Three joints of a robot arm each need a piece that joins the neighbouring link to the output side of the gear, at up to 217 N m of twist and of tilt; that makes 1,500 a year. Measured from the seat in the link's neck toward the gear, the neck's bore is 100 mm to its mouth at 17 mm, with ten M4 screws pointing inward at 9.5 mm and a slip hole in the seat for a 3 mm dowel that this piece holds, 46.5 mm off the axis and midway between two screws; behind the seat its throat is 87 mm, but in the arm's base a web with a 50 mm hole begins at -6 mm. The gear's 85 mm output face lies at 6 mm, with sixteen M4 threads on a 77 mm circle, a shaft seal 42 mm across and 4 mm wide ends flush with it to keep the gear's grease in, and a cable tube with a 17 mm end must be held true to the gear from 2 mm to -8 mm.

This piece is a cup. Its floor, 6 mm thick, lands on the neck's seat and is held to the gear by sixteen M4 screws, whose heads lie in the throat. Its wall fills the space between the gear's 85 mm and the neck's 100 mm, and takes the ten radial screws. Twist puts 217 / (10 × 0.05) = 430 N on each of those, and tilt twice that on the worst.

The wall is only 7.5 mm thick and holds both threads and dowel, so I choose 7075-T6, turned from bar, then drilled and tapped in a jig. The outside is 99.96 mm, a sliding fit in the neck.

Gear seat, seal pocket and tube bore are cut in one chucking, which keeps the cable tube true to the gear. A hub 47 mm across reaches back through the throat and gives the tube 10 mm of hold. Its bore is 16.98 mm, for a press fit.

The model, in build123d:

```python
"""Large output flange. The seat in the link's neck lies at z = -82, and z runs toward the gear."""

import math
from dataclasses import dataclass
from functools import cache
from build123d import *

SLIP = 0.04  # off a spigot's diameter
CLOSE = 0.01  # play of a bearing's outer ring, and of the cam on its shaft
PRESS = 0.02
PILOT_PRESS = 0.04
LEAD = 0.5  # lead-in chamfer
EDGE = 0.3  # broken edge
DRILL_POINT = 0.3  # height of a drill's cone, in diameters
CLEARANCE = {2: 2.4, 2.5: 2.9, 3: 3.4, 4: 4.5, 8: 9}
SUNK_HEAD = {3: (6.72, 2), 4: (8.96, 2.5)}  # ISO 10642: diameter, key
DOWEL_SET = 5
DOWEL_TIGHT = 2.99
SEAM_SLANT = 24
BEAD_PROUD = 1.3
SKIRT_LAP = 1.2
COLLAR_DRAFT = 0.7
RIM_GASKET_GAP = 1.35
RIM_GASKET_WIDTH = 2
RIM_STEP = 0.5
KEY_HEIGHT = 3
BAND_THICK = 2
STRIP_THICK = 1.5
NECK_LAP = 3  # a neck runs this far under the next housing's skirt
CAST_ROUND = 2.5
END_TURNS, ROTOR_OVERHANG = 6.5, 1  # past each end of a motor's stack
AIR_GAP, END_TURN_PLAY = 0.5, 0.5  # on the radius
BEARING_WIDTH, TUBE_BEARING_WIDTH, SEAL_WIDTH = 7, 4, 4
LAND_STEP = 0.2  # a seal's land lies this much under the bearing's seat, on the diameter
WAVE_ROOM = 1.2
PLATE_THICK = 3.04
BOARD = 1.6
HEAD_HEIGHT = 3.2
READ_GAP = 0.8
SCALE_THICK = 1.2
MOTOR_LEAD_ANGLE = 120
ENCODER_ANGLE = 240
SIGNAL_PLUG = 8  # height over the board
TIE_BRIDGE = 3
TIE_SLOT = (3, 6)


@dataclass(frozen=True)
class Coupling:
    """A neck that takes a spigot, a dowel and radial screws, all under a band. z runs from its shoulder toward its mouth."""
    d: float
    band: float
    bore: float
    throat: float
    seat: float  # depth of the spigot's seat behind the shoulder
    dowel_r: float
    screw: tuple  # thread, length
    count: int

    @property
    def neck_d(self):
        return self.d - 2 * (BAND_THICK + STRIP_THICK)

    @property
    def neck(self):
        return self.band + NECK_LAP

    def stations(self, radius):
        """One place for each radial screw, with z pointing outward."""
        return [Rot(Z=360 * (i + 0.5) / self.count) * Pos(radius, 0, self.band - SUNK_HEAD[self.screw[0]][0] / 2) * Rot(Y=90) for i in range(self.count)]


@dataclass(frozen=True)
class Spacer:
    """A male-female hexagon spacer"""
    m: float
    flats: float
    length: float
    stud: float


class Joint:
    """A servo joint. z runs along its axis toward the cap, x along the side port, and the two cross at the origin."""

    def __init__(s):
        s.r = s.coupling.d / 2
        s.seam = s.front - s.coupling.band
        s.flange_face = s.seam - s.coupling.seat
        s.gear_face = s.flange_face + s.flange_floor
        s.spline_back = s.gear_face + s.spline_width
        s.gear_back = s.gear_face + s.gear_length
        s.ring_back = s.gear_back - s.hat_brim
        s.ring_face = s.ring_back - s.ring_width
        s.gear_seat, s.gear_seat_d = s.gear_back + s.end_plate, s.gear_d - CLOSE - PILOT_PRESS
        s.stack_back = s.motor_z + s.stack / 2
        s.stator_length, s.rotor_length = s.stack + 2 * END_TURNS, s.stack + 2 * ROTOR_OVERHANG
        s.stator_bore = s.rotor_d + 2 * AIR_GAP
        s.end_turn_bore, s.end_turn_d = s.stator_bore + 2, s.pilot_d - 2 * END_TURN_PLAY
        s.carrier_back = s.sleeve_end + s.carrier
        s.rear_bearing = s.carrier_back - BEARING_WIDTH
        s.hub_face = s.rear_bearing - s.carrier_web
        s.front_seat_d = s.bearing_d + CLOSE + s.seat_closure
        s.washer_z = s.front_bearing - WAVE_ROOM
        s.seal_z = s.washer_z - SEAL_WIDTH - 1
        s.cam_seal_z = s.gear_face - SEAL_WIDTH
        s.land_d, s.disc_bore = s.shaft_d - LAND_STEP, s.shaft_d - 1
        s.brake_back = s.carrier_back + s.brake_height
        s.plate_z = s.carrier_back + s.plate_post.length
        s.plate_back = s.plate_z + PLATE_THICK
        s.shaft_end = s.plate_z - HEAD_HEIGHT - READ_GAP
        s.magnet_z = s.plate_back + HEAD_HEIGHT + READ_GAP
        s.tube_start, s.tube_end = s.cam_seal_z - s.tube_seat, math.ceil(s.magnet_z + SCALE_THICK)
        s.board_z = s.carrier_back + s.board_post.length
        s.post_top = s.board_z + BOARD + s.cap_post.length
        s.collar_foot = s.seam_z - (s.r + BEAD_PROUD) * math.tan(math.radians(SEAM_SLANT))
        s.cap_r = s.r - (s.collar_top - s.collar_foot) * math.tan(math.radians(COLLAR_DRAFT))
        s.cored_r = s.board_r - 0.6
        s.head_screw_r = s.disc_d / 2 + 3.5
        s.head_end = s.head_screw_r + 3
        s.lane = (s.board_flat + s.board_r + 1) / 2
        s.port_flat = s.board_flat - TIE_BRIDGE - TIE_SLOT[0]
        s.rim = Plane((0, 0, s.seam_z + SKIRT_LAP)).rotated((0, -SEAM_SLANT, 0))
        s.collar_seat = s.rim.offset(RIM_GASKET_GAP)
        s.rim_r = s.r - RIM_STEP
        s.key_x = s.rim_r - RIM_GASKET_WIDTH
        s.key_z = round(s.rim.origin.Z + s.key_x * math.tan(math.radians(SEAM_SLANT)) - KEY_HEIGHT - 0.5, 1)
        s.shaft_bearing = s.shaft_d, s.bearing_d, BEARING_WIDTH
        s.tube_bearing = s.journal_d, s.tube_bearing_d, TUBE_BEARING_WIDTH
        s.tie_post_angle, s.tie_post_r = s.sockets["J1"][0], s.sockets["J1"][1] / 2 + 1

    def plug_height(s, ref):
        return s.power_plug if ref in ("J1", "J2", "J3") else SIGNAL_PLUG


class Large(Joint):
    name = "Large"
    coupling = Coupling(d=117, band=10, bore=100, throat=87, seat=4, dowel_r=46.5, screw=(4, 10), count=10)
    front, joint_port, tube_port = -68, 75, 63
    seam_z, collar_top, top = 34, 78, 91
    cover_wall, cap_corner, relief, post_r, post_m, recess_d = 2.4, 9, 62, 49, 3, 8
    relief_turn = 0
    # gear size 25
    gear_d, gear_length, ring_width, hat_brim, race_d = 110, 34, 15, 3, 86
    spline_d, spline_width, cup_d, cup_wall = 85, 12, 62.6, 0.7
    gear_circle, gear_screw, gear_count = 102, (4, 30), 12
    output_circle, output_screw, output_count = 77, (4, 25), 16
    cam_circle, cam_screw, cam_web = 25, (2.5, 8), 4
    cam_hub_d, cam_seal_d, brim_o_ring, spline_o_ring = 35, 42, (91, 1.5), (66, 1.5)
    # housing, shaft and motor
    flange_floor, end_plate, bulkhead, sleeve_end = 6, 4, -21, 5
    shaft_d, shaft_bore, shaft_start, shaft_flats = 30, 20, -67, 28
    bearing_d, seal_d, front_bearing = 42, 37, -41
    seat_closure = 0.01  # of the front bearing's seat, by the end plate's tight pilot
    wave_thick, waves = 0.4, 4
    groove_d, groove_width, snap_thick, snap_wall = 29, 1.6, 1.5, 2.3  # snap ring SW 30
    stator_d, stack, rotor_d, rotor_bore, motor_z, pilot_d = 85, 26, 52, 40, -17.5, 82
    # brake, encoders and board
    carrier, carrier_web, carrier_screw, lead_slot = 6, 2, (3, 12), 11
    brake_d, brake_height, brake_circle, brake_screw = 72, 20, 65, (3, 25)
    disc_d, tube_d, tube_bore = 48, 19.05, 15
    journal_d, tube_bearing_d, tube_seat = 17, 23, 10
    board_post, cap_post = Spacer(post_m, 5.5, 44, 6), Spacer(post_m, 5.5, 25, 6)
    plate_post, plate_post_r, plate_screw = Spacer(4, 8, 30, 5), 44, (4, 8)
    board_r, board_flat, bridge_r = 53, 46, 29
    # sockets on the drive board: angle, distance out, distance sideways
    sockets = {"J1": (190, 32, -5), "J2": (0, 30, 5), "J3": (MOTOR_LEAD_ANGLE, 38, 0), "J4": (MOTOR_LEAD_ANGLE, 39, 13),
               "J5": (ENCODER_ANGLE, 38, -7), "J6": (ENCODER_ANGLE, 38, 7), "J7": (190, 32, 7), "J8": (0, 35, -19)}
    tube_sockets, port_sockets = ("J1", "J7"), ("J2", "J8")
    tube_pins = port_pins = [("GND", "+48V"), ("STOP1", "CANH", "CANL", "STOP2")]
    power_plug, motor_wire, motor_amps, tie_lengths, lead_lengths = 19, "AWG16", 14, (76, 55), (100, 68, 55, 55)
    tie_post, arch_lengths, bundle_d, swerve = 22.5, (21, 28), 4.4, 12
    ratio = 121  # 240 teeth on the fixed flexspline, 242 on the circular spline
    rated, peak = 126, 217  # N m: the motor's 1.45 N m through the gear at 72 %; the gear's repeated peak


LARGE = Large()


def chamfered(*corners):
    """A closed outline from corners (r, z) and (r, z, chamfer)."""
    points = []
    for before, corner, after in zip(corners[-1:] + corners, corners, corners[1:] + corners):
        if len(corner) == 2:
            points.append(corner)
            continue
        for other in (before, after):
            share = corner[2] / math.dist(corner[:2], other[:2])
            points.append(tuple(a + (b - a) * share for a, b in zip(corner[:2], other)))
    return points


def half_section(points, cast_corners=()):
    with BuildSketch(Plane.XZ) as section:
        with BuildLine():
            Polyline(*points, close=True)
        make_face()
        for corner in cast_corners:
            fillet(section.vertices().sort_by_distance(corner)[0], CAST_ROUND)
    return section.sketch


def revolved(section):
    with BuildPart() as body:
        revolve(section, Axis.Z)
    return body.part


def around(radius, angles, z=0):
    return [Rot(Z=angle) * Pos(radius, 0, z) for angle in angles]


def evenly(count, first=0):
    return [first + 360 * i / count for i in range(count)]


def flipped(places):
    return [place * Rot(X=180) for place in places]


@cache
def blind_hole(d, depth):
    return revolved(half_section([(0, 0), (d / 2, 0), (d / 2, -depth), (0, -depth - DRILL_POINT * d)]))


@cache
def spigot_holes(c, inner_d):
    """The tapped screw holes and the dowel hole of a spigot."""
    with BuildPart() as holes:
        with Locations(*c.stations(inner_d / 2 - 0.5)):
            Cylinder(c.screw[0] / 2, (c.bore - inner_d) / 2 + 1, align=(Align.CENTER, Align.CENTER, Align.MIN))
        with Locations(*flipped([Pos(-c.dowel_r, 0, -c.seat)])):
            add(blind_hole(DOWEL_TIGHT, DOWEL_SET + 1))
    return holes.part


def output_flange_profile(s):
    """The seats of the gear, of the cam's seal and of the cable tube are bored in one chucking."""
    c = s.coupling
    r, rim, tube_r, seal_r = (c.bore - SLIP) / 2, s.seam + c.neck, (s.journal_d - PRESS) / 2, s.cam_seal_d / 2
    hub_r = seal_r + 2.5
    return chamfered((tube_r, s.tube_start), (hub_r, s.tube_start, 1), (hub_r, s.flange_face), (r, s.flange_face, LEAD), (r, rim, EDGE), (s.spline_d / 2, rim, LEAD),
                     (s.spline_d / 2, s.gear_face), (seal_r, s.gear_face, LEAD), (seal_r, s.cam_seal_z), (tube_r, s.cam_seal_z, 0.1))


s = LARGE

with BuildPart() as part:
    revolve(half_section(output_flange_profile(s)), Axis.Z)
    with Locations(*around(s.output_circle / 2, evenly(s.output_count), s.gear_face)):
        Hole(CLEARANCE[s.output_screw[0]] / 2)
    with Locations((0, 0, s.seam)):
        add(spigot_holes(s.coupling, s.spline_d), mode=Mode.SUBTRACT)

result = part.part
```
